- Joins one unstripped wire to a circuit board as the wire is pushed on by hand-driven parts.
- Datum: the board's rear face; heights measured away from it.
- Wire: solid copper 0.51 to 0.64, insulation to 1.1; lies across the contact, home at height 3.8, pushed with up to 15 N.
- Board: 1.6 thick, plated hole of 1.2; 1.8 of free room beyond it.
- Next contact in the row: 3.0 away.
- A plastic block backs the contact in a slot 0.7 x 2.7.
- The part that carries the wires comes down to height 5.9.
- The joint to the board must need no heat, because other joints are already soldered.
- 1.5 A; -10 to +60 °C, indoors.
- Eight in each jack: 8,000,000 a year.

A slot narrower than the copper both cuts the insulation and keeps pressing on the wire. I make it 0.4, so the tines spread by 0.11 to 0.24 over the wire range. The slot is 4.4 deep and ends 2.6 below the wire, which gives the tines length to bend. They taper from 2.5 across to 2.1, so that bending spreads along them and they have room in the block. A V mouth 1.3 wide centres the insulated wire.

Phosphor bronze 0.5 thick gives the spring, and tin suits the lasting contact with copper. At eight million a year it is stamped flat in a progressive die, with no bends.

The tail is a press fit with an open eye. Its belly is 1.3 wide, or √(1.3² + 0.5²) = 1.39 across the corners, so the 1.2 hole squeezes its two legs. Shoulders 2.5 wide sit on the board and take the 15 N. The tip stands out 1.6 beyond the board.

CAD program (OpenSCAD, mm):

```openscad
// IDC fork. An insulation displacement contact: its V mouth cuts the insulation, its slot squeezes the copper, its eye grips the board.

$fn = 96;

IDC_W = 2.5;
IDC_L = 5.6;
IDC_T = 0.5;
IDC_SLOT = 0.4;
IDC_SLOT_L = 4.4;
IDC_MOUTH = 1.3;
IDC_LEAD = 0.7;
TINE_Y = 1.8;
TINE_TIPS = 2.1;
EYE_W = 1.3;
EYE_GAP = 0.5;
EYE_L = 2.4;
EYE_Y = -1.1;
EYE_NECK = 1.15;
EYE_BELLY = 0.4;
EYE_TIP = 0.7;
EYE_END = -3.2;

eps = 0.01;

// One edge of a fork's tail, from its tip to its shoulder: the hole squeezes the belly most, and the neck's corners slightly.
function eye_flank() = [
    [EYE_TIP / 2, EYE_END],
    [EYE_W / 2, EYE_Y - EYE_BELLY / 2],
    [EYE_W / 2, EYE_Y + EYE_BELLY / 2],
    [EYE_NECK / 2, 0]
];

// The tines taper, so that they bend evenly and have room to spread in the block
flank = concat(eye_flank(), [[IDC_W / 2, 0], [IDC_W / 2, TINE_Y], [TINE_TIPS / 2, IDC_L]]);

module fork() {
    polygon(concat(flank, [for (i = [len(flank) - 1 : -1 : 0]) [-flank[i][0], flank[i][1]]]));
}

module slot() {
    translate([0, IDC_L])
        hull()
            for (side = [-1, 1])
                translate([0, side * (IDC_SLOT_L - IDC_SLOT / 2)])
                    circle(d = IDC_SLOT);
}

module mouth() {
    translate([0, IDC_L])
        polygon([
            [-IDC_MOUTH / 2, eps],
            [-IDC_MOUTH / 2, 0],
            [-IDC_SLOT / 2, -IDC_LEAD],
            [IDC_SLOT / 2, -IDC_LEAD],
            [IDC_MOUTH / 2, 0],
            [IDC_MOUTH / 2, eps]
        ]);
}

module eye() {
    translate([0, EYE_Y])
        scale([EYE_GAP, EYE_L])
            circle(d = 1);
}

linear_extrude(height = IDC_T, center = true)
    difference() {
        fork();
        slot();
        mouth();
        eye();
    }
```
